- SMA 905 connector pin that holds an optical fibre at its tip; one faces vacuum, one faces air.
- Datum: the end face of a 304L tube, bored 3.6 mm, on which the part seats. The vacuum one is sealed there, to a tube wall 0.55 mm thick.
- Pin 3.17 mm, 9.8 mm from stop shoulder to tip.
- Captive nut, put on from the rear: lip bore 4.8 mm, 5.6 mm inside, mouth 6.4 mm ahead of the lip's pulling face. A mating thread with a 0.45 mm lead, stopped by the shoulder, needs 3 turns of 0.706 mm.
- Snap ring 0.38 mm thick, for a 4.1 mm groove, behind the nut.
- Fibre 0.14 mm, fixed by glass (preform 0.3 mm across, 1 mm long) or epoxy. Its outside swings 1.2 mm off axis 23 mm behind the tip.
- 20 N sideways at the tip; bakes at 250 °C.
- 1,200 a year.

The fibre must sit on the pin's axis, so the pin is made true to the hole. The part is turned and drilled in weldable 304L, the tip's pocket and fine bore are spark-eroded, then pin and tail are ground to that bore.

The pocket is 0.35 by 0.5 mm in a solid tip, whose steel shrinks onto the glass. Behind it 0.144 mm centres the fibre for just 0.3 mm. A 1.8 mm drill reaches there from behind, and on the air side its cone guides the fibre in. The rear is opened to 2.6 mm for the fibre's swing.

The tail is 3.58 mm by 7.4 mm. A 0.55 mm land matches the tube's edge at the weld, then come the ring groove and a 4.7 mm journal. The nut pulls on a 5.5 mm collar. The shoulder stands 3.6 mm ahead of the collar's back, which leaves 2.8 mm of thread, or 3.3 turns after the lead.

The tail is weakest: 20 × 16 / 3.25 mm³ = 98 MPa, under 170 MPa yield.

CAD program (CadQuery, mm):

```python
"""Ferrule. It seats on the shell's end at z = 0; the tip points up."""

from math import radians, tan
import cadquery as cq

EDGE = 0.2  # broken edges
DRILL_POINT = 118
SHELL_BORE = 3.6
PIN_D = 3.17
PIN_L = 9.8
PIN_CHAMFER = 0.4
SHOULDER_D = 4.5  # stops the mating sleeve or the cap
SHOULDER_L = 2.4
THRUST_D = 5.5  # the collar that the nut pulls on
THRUST_L = 1.2
JOURNAL_D = 4.7
JOURNAL_L = 2.4
LAND_L = 0.55
GROOVE_D = 4.1
GROOVE_W = 0.5
TAIL_PLAY = 0.02  # ground tail in the reamed shell
TAIL_L = 7.4
TAIL_LEAD = 0.4
TAIL_BORE = 2.6
TAIL_BORE_L = 11.2
PIN_BORE = 1.8
TIP_WALL = 1.3  # from the end of the pin's bore to the tip
POCKET_D = 0.35  # in the solid tip, for the glass or the epoxy
POCKET_L = 0.5
FIBRE_BORE = 0.144  # centres the fibre just behind the pocket
TAIL_D = SHELL_BORE - TAIL_PLAY
THRUST_Z = JOURNAL_L + THRUST_L
SHOULDER_Z = THRUST_Z + SHOULDER_L
TIP_Z = SHOULDER_Z + PIN_L


def drill_cone(d):
    """Length of a drill's point."""
    return d / 2 / tan(radians(DRILL_POINT / 2))


def drilled(d, start, length):
    """Half the section of a drilled hole that points along +z."""
    return [(0, start), (d / 2, start), (d / 2, start + length), (0, start + length + drill_cone(d))]


ferrule = (
    cq.Workplane("XY", origin=(0, 0, -TAIL_L))
    .circle(TAIL_D / 2).extrude(TAIL_L)
    .faces(">Z").workplane().circle(JOURNAL_D / 2).extrude(LAND_L)
    .faces(">Z").workplane().circle(GROOVE_D / 2).extrude(GROOVE_W)
    .faces(">Z").workplane().circle(JOURNAL_D / 2).extrude(JOURNAL_L - LAND_L - GROOVE_W)
    .faces(">Z").workplane().circle(THRUST_D / 2).extrude(THRUST_L)
    .faces(">Z").workplane().circle(SHOULDER_D / 2).extrude(SHOULDER_L)
    .faces(">Z").workplane().circle(PIN_D / 2).extrude(PIN_L)
    .faces(">Z").edges().chamfer(PIN_CHAMFER)
)

# Two drilled bores, whose cones guide the fibre
tail_bore = cq.Workplane("XZ").polyline(drilled(TAIL_BORE, -TAIL_L, TAIL_BORE_L)).close().revolve()
pin_bore = cq.Workplane("XZ").polyline(drilled(PIN_BORE, 0, TIP_Z - TIP_WALL)).close().revolve()

# Lead-in of the tail
lead_in = (
    cq.Workplane("XZ")
    .polyline([(TAIL_D / 2 - EDGE, -TAIL_L), (TAIL_D / 2, -TAIL_L), (TAIL_D / 2, -TAIL_L + TAIL_LEAD)])
    .close()
    .revolve()
)

result = (
    ferrule.cut(tail_bore).cut(pin_bore).cut(lead_in)
    .faces(">Z").workplane(origin=(0, 0, TIP_Z))
    .cboreHole(FIBRE_BORE, POCKET_D, POCKET_L)
)
```
